Two circuit boards need a frame inside a curtain motor's metal tube. z runs from the bottom cap's outer face; the tube starts at z = 21.

The boards lie face to face, 16.4 mm either side of the middle plane, from z = 3 to 111 for the control board and to 137.5 for the supply board. Both are 48.8 mm wide, 44 mm below z = 21. ST2.9 screws sit at y ±20.5: z = 28 and 96 for the control board, 41 and 133.5 for the supply board. The supply board also has 3.2 mm locating holes at z = 28, y ±13. Its converter, 39 mm wide and 24 mm tall, fills z = 53 to 123; below that, its board is at mains voltage. A 0.5 mm sheet, 20.6 mm from the middle plane and from z = 25 to 140, insulates that board from the tube.

The tube's rails leave a 3.5 mm gap from y ±31 outward. The sound cover begins at z = 140; its hooks reach down from there, with 2.3 mm slots from z = 137.7 to 140. A 20 x 8 mm antenna must lie outside the tube. The mains inlet is on the supply board, two modular jacks are on the control board. Plug push must not load the screws. Leads from the motor and the encoder come in at z = 140, and an earth wire runs from the inlet to the tube. 50,000 a year.

Mains on one board and low voltage on the other decide the shape. A 2 mm partition runs in the middle plane from z = 3.5 to within 1 mm of the converter's case. With side walls and the supply board as its lid, it screens the mains parts. It isn't tight: the screw bosses' 3.6 mm core holes pierce it, about 1 mm stays open across each of its ends, at the cap and at the converter, and 3 mm on each side of the converter, so live parts must keep 6 mm from low voltage through these openings. Polycarbonate V0 insulates and resists flame, and one moulding does it all.

The converter is taller than half the space, so the frame is open there and the control board's front bosses are cut back to clear it.

The partition runs on as a nose into the bottom cap, with a tongue for the antenna on its low-voltage face, clear of the metal tube.

Two pegs enter the supply board's holes and carry its sheet, but they can't take the plug's push. Each is 4 mm thick and loaded 17 mm up, so 20 N bends it by 1 mm, while the screws have only 0.15 mm of play. The control board has no pegs at all. So steps on the side walls, 1.6 mm high, stop both boards at their front ends: the control board at z = 111 and the supply board at z = 137.5. Each board is held against its stops while it is screwed down. Short fins, 3 mm thick, slide in the tube's rails, with ramps to lead them in. Tabs on the front wall, 2 mm thick, fit the sound cover's hooks, and gaps in the walls let the leads through.

The part in CadQuery (millimetres):

```python
"""Board carrier. A frame with a board on each side. X runs along the tube: X = 0, where its side walls begin, is 24 mm from the bottom cap's outer face. Z = 0 is the middle plane, with the control board on +Z. Its nose reaches into the bottom cap."""

import math

import cadquery as cq

WALL, DRAFT = 2, 1  # mouldings
FINE_DRAFT = 0.6  # deep ribs and posts
PILOT_D = 2.4
BOSS_D = 6
COVER_Z = 140
FLANGE_Y = 33
FLANGE_T = 1.5
TAB_Y = 27.5
TAB_W = 10
RAMP_L, RAMP_H = 3, 0.7  # lead-in of the fins into the tube's rails
BOARD_X = 16.4
BOARD_SCREW_Y = 20.5
BOARD_Z = 3
BOARD_T = 1.6
CONTROL_L, SUPPLY_L = 108, 134.5
NOSE_W = 44
FRAME_Z, FRAME_W, FRAME_WALL, FRAME_CORE, FRAME_FINS = 24, 49.2, 2, 8.2, (14, 98)
SUPPLY_SCREWS = (38, 130.5)
SUPPLY_PEGS = [(25, -13), (25, 13)]
CONTROL_SCREWS = (25, 93)
CONVERTER_AT, CONVERTER_SIZE = 85, (69.5, 39, 24)  # Mornsun LD40-23B24R2
PARTITION_FROM, PARTITION_TO = BOARD_Z + 0.5, BOARD_Z + CONVERTER_AT - CONVERTER_SIZE[0] / 2 - 1
ANTENNA_Y = 19.5
ANTENNA_SIZE = (8, 20, 0.3)
EARTH_WIRE_Z = 32.5  # where it leaves the mains compartment
SHEET_X = 20.6
STOP_L, STOP_LEAN = 6, 0.17  # steps that stop the boards, and how far draft sets their faces back at the boards' height


def rod(diameter, start, end, taper, at=(0, 0)):
    """A round boss or core from one height to another; taper is the draft by which it narrows on the way."""
    way = 1 if end > start else -1
    height = abs(end - start)
    inset = height * math.tan(math.radians(taper))
    cone = cq.Solid.makeCone(diameter / 2, diameter / 2 - inset, height, cq.Vector(at[0], at[1], start), cq.Vector(0, 0, way))
    return cq.Workplane(obj=cone)


def block(length, width, start, end, taper, at=(0, 0)):
    """A square rib or core from one height to another; taper is the draft by which it narrows on the way."""
    way = 1 if end > start else -1
    height = abs(end - start)
    inset = height * math.tan(math.radians(taper))
    # the wedge narrows along its plane's y, which points along way
    plane = cq.Plane(origin=(at[0], at[1], start), xDir=(1, 0, 0), normal=(0, -way, 0))
    return cq.Workplane(plane).wedge(
        length, height, width, inset, inset, length - inset, width - inset, centered=(True, False, True)
    )


def ramp(start, side, way=1):
    """The wedge that tapers the rear end of a fin, on the face that looks along way."""
    corner = [(start - 1, FLANGE_T + 1), (start - 1, FLANGE_T - RAMP_H), (start, FLANGE_T - RAMP_H), (start + 2 * RAMP_L, FLANGE_T + RAMP_H)]
    return (
        cq.Workplane("XZ", origin=(0, side * (TAB_Y + FLANGE_Y + 1) / 2, 0))
        .polyline([(x, way * z) for x, z in corner])
        .close()
        .extrude((FLANGE_Y + 1 - TAB_Y) / 2 + 2, both=True)
    )


def frame_bosses():
    """Places of the board screws on the carrier: the control board's lie on +Z, the supply board's on -Z."""
    return [
        (BOARD_Z + x - FRAME_Z, y, side)
        for stations, side in ((CONTROL_SCREWS, 1), (SUPPLY_SCREWS, -1))
        for x in stations
        for y in (-BOARD_SCREW_Y, BOARD_SCREW_Y)
    ]


def wire_gap():
    """The gap in the carrier's front wall that the motor's wires pass."""
    return block(6, 10, -3, BOARD_X, -3, (COVER_Z - FRAME_Z - WALL / 2, 0))


def converter_room():
    """The converter's case reaches past the carrier's middle plane, under the control board's front bosses."""
    return block(CONVERTER_SIZE[0] + 1.8, CONVERTER_SIZE[1] + 1.8, 0, FRAME_CORE, 3, (BOARD_Z + CONVERTER_AT - FRAME_Z, 0))


length, nose, partition_end = COVER_Z - FRAME_Z, PARTITION_FROM - FRAME_Z, PARTITION_TO - FRAME_Z
carrier = cq.Workplane("XY")
for side in (-1, 1):
    for way in (-1, 1):
        carrier = carrier.union(block(length, FRAME_WALL, 0, way * BOARD_X, FINE_DRAFT, (length / 2, side * (FRAME_W - FRAME_WALL) / 2)))
        carrier = carrier.union(block(WALL, TAB_Y, 0, way * TAB_W / 2, FINE_DRAFT, (length - WALL / 2, side * TAB_Y / 2)))
        for x in FRAME_FINS:
            fin = block(10, FLANGE_Y - FRAME_W / 2 + 1, 0, way * FLANGE_T, DRAFT, (x, side * (FLANGE_Y + FRAME_W / 2 - 1) / 2))
            carrier = carrier.union(fin.cut(ramp(x - 5, side, way)))

# The mains compartment: a partition from the inlet to the converter's case, with side walls; the supply board is its lid.
# The antenna lies on the partition's other face, on a tongue inside the plastic cap
tongue_l, tongue_w = ANTENNA_SIZE[0] + 1, ANTENNA_Y + ANTENNA_SIZE[1] / 2 + 0.5
partition = (
    block(WALL - nose, NOSE_W, 0, WALL, DRAFT, ((WALL + nose) / 2, 0))
    .union(block(tongue_l, tongue_w, 0, WALL, DRAFT, (nose + tongue_l / 2, tongue_w / 2)))
    .union(block(partition_end, FRAME_W - FRAME_WALL, 0, WALL, DRAFT, (partition_end / 2, 0)))
)
carrier = carrier.union(partition)
for side in (-1, 1):
    carrier = carrier.union(block(WALL - nose, FRAME_WALL, 0, -BOARD_X, FINE_DRAFT, ((WALL + nose) / 2, side * (NOSE_W - FRAME_WALL) / 2)))
    carrier = carrier.union(block(WALL, (FRAME_W - NOSE_W) / 2, 0, -BOARD_X, FINE_DRAFT, (WALL / 2, side * (FRAME_W + NOSE_W - 2 * FRAME_WALL) / 4)))

# Pegs locate the supply board and carry the insulating sheet; they are too slender for the plug's push
for x, y in SUPPLY_PEGS:
    carrier = carrier.union(rod(4.2, 0, -BOARD_X, FINE_DRAFT, (BOARD_Z + x - FRAME_Z, y)))
    carrier = carrier.union(rod(3, -BOARD_X, -SHEET_X, DRAFT, (BOARD_Z + x - FRAME_Z, y)))

# Steps on the side walls meet the front edges of both boards and take the plugs' push
for board_l, way in ((CONTROL_L, 1), (SUPPLY_L, -1)):
    start = BOARD_Z + board_l - FRAME_Z - STOP_LEAN
    end = min(start + STOP_L, length)
    for side in (-1, 1):
        carrier = carrier.union(
            block(end - start, FRAME_WALL, 0, way * (BOARD_X + BOARD_T), FINE_DRAFT, ((start + end) / 2, side * (FRAME_W - FRAME_WALL) / 2))
        )

# Front wall, and gaps for the motor's wires, the encoder's cable and the earth wire
carrier = (
    carrier.union(block(WALL, FRAME_W - 2, 0, -SHEET_X, FINE_DRAFT, (length - WALL / 2, 0)))
    .union(block(WALL, FRAME_W - 2, 0, BOARD_X, FINE_DRAFT, (length - WALL / 2, 0)))
    .cut(wire_gap())
    .cut(block(22, 10, TAB_W / 2 + 1, BOARD_X, -3, (length - 9, FRAME_W / 2 - 1)))
    .cut(block(6, 4, -7.5, -BOARD_X, -3, (EARTH_WIRE_Z - FRAME_Z - 0.5, 1 - FRAME_W / 2)))
)
for x, y, side in frame_bosses():
    carrier = (
        carrier.union(rod(BOSS_D + 0.4, 0, side * BOARD_X, FINE_DRAFT, (x, y)))
        .cut(rod(PILOT_D, side * BOARD_X, side * FRAME_CORE, FINE_DRAFT, (x, y)))
        .cut(rod(3.6, -side * WALL, side * FRAME_CORE, DRAFT, (x, y)))
    )
carrier = carrier.cut(converter_room())

result = carrier
```
